Two pressurised pipe ends meet inside a split clamp on a spray bar. We need its lower half; the cap above it meets it on the pipes' axis.

Measured from that axis at the clamp's middle: each pipe end has a collar 21 in diameter, and the pair fills the length from −6.45 to 6.45. Beyond the collars come necks of 17.96 out to ±13, then full pipe of 22. The flat plate underneath lies 17 below the axis, with M5 threads 18 to either side; the screws come down through the cap.

Water drives the collars apart with 3,960 N, shared equally by the two halves. One pipe must still turn by hand through 30 degrees. Both pipes are stainless steel 316. Salt spray. 200 a year.

Thrust along the pipes is the whole load, so the clamp hooks over the collars and doesn't rely on friction. I mill the half from a 6061 block, 50 mm wide, 25 mm long and 17 mm high, so that it fits between the full pipe diameters and stands on the plate.

A half bore of 18 mm holds the necks with a running fit, which lets the pipe turn. In its middle a chamber, 21.3 mm in diameter and 13 mm long, takes both collars with 0.1 mm of end play. That leaves a lip 6 mm thick at each end. Half the thrust, 1,980 N, shears about 200 mm² of lip at 10 MPa.

Two 5.5 mm holes pass the M5 screws straight to the plate, with over 4 mm of metal left beside the chamber. The upright corners are cut by 4 mm.

Bare, the half doesn't stand the salt spray: 6061 corrodes against the stainless necks, and its oxide fills the 0.02 mm of clearance on each side until the pipe no longer turns by hand. So I have it anodised 20 µm thick, with the bore and chamber sizes holding after the coat, and put together with waterproof grease on necks and collars. The cap closes round the same necks and would jam them just as well, so I ask its designer for the same coat, again with the sizes holding after it.

The part in CadQuery (millimetres):

```python
"""Clamp seat, anodised 0.02 thick; its sizes hold after the coat. Necks and collars are greased at assembly."""

import cadquery as cq

CLEARANCE = {3: 3.4, 4: 4.5, 5: 5.5, 6: 6.6, 8: 9.0}  # ISO 273 medium
NECK_D = 18
CHAMBER_D = 21.3
CHAMBER_L = 13
CLAMP_L = 25
CLAMP_W = 50
CLAMP_H = 17
CLAMP_SCREW = 18
CLAMP_CORNER = 4


def clamp_corners(body):
    """Chamfers the four upright corners of a seat or a cap."""
    return body.edges("|Y").chamfer(CLAMP_CORNER)


def make_clamp_seat():
    """With its cap it hooks the two pipes' collars together against the water's thrust. z runs along the bore, y up toward the cap."""
    seat = clamp_corners(cq.Workplane("XZ").rect(CLAMP_W, CLAMP_L).extrude(CLAMP_H))
    neck = cq.Workplane("XY").circle(NECK_D / 2).extrude(CLAMP_L / 2, both=True)
    chamber = cq.Workplane("XY").circle(CHAMBER_D / 2).extrude(CHAMBER_L / 2, both=True)
    screws = (
        cq.Workplane("XZ")
        .pushPoints([(-CLAMP_SCREW, 0), (CLAMP_SCREW, 0)])
        .circle(CLEARANCE[5] / 2)
        .extrude(CLAMP_H)
    )
    return seat.cut(neck).cut(chamber).cut(screws)


result = make_clamp_seat()
```
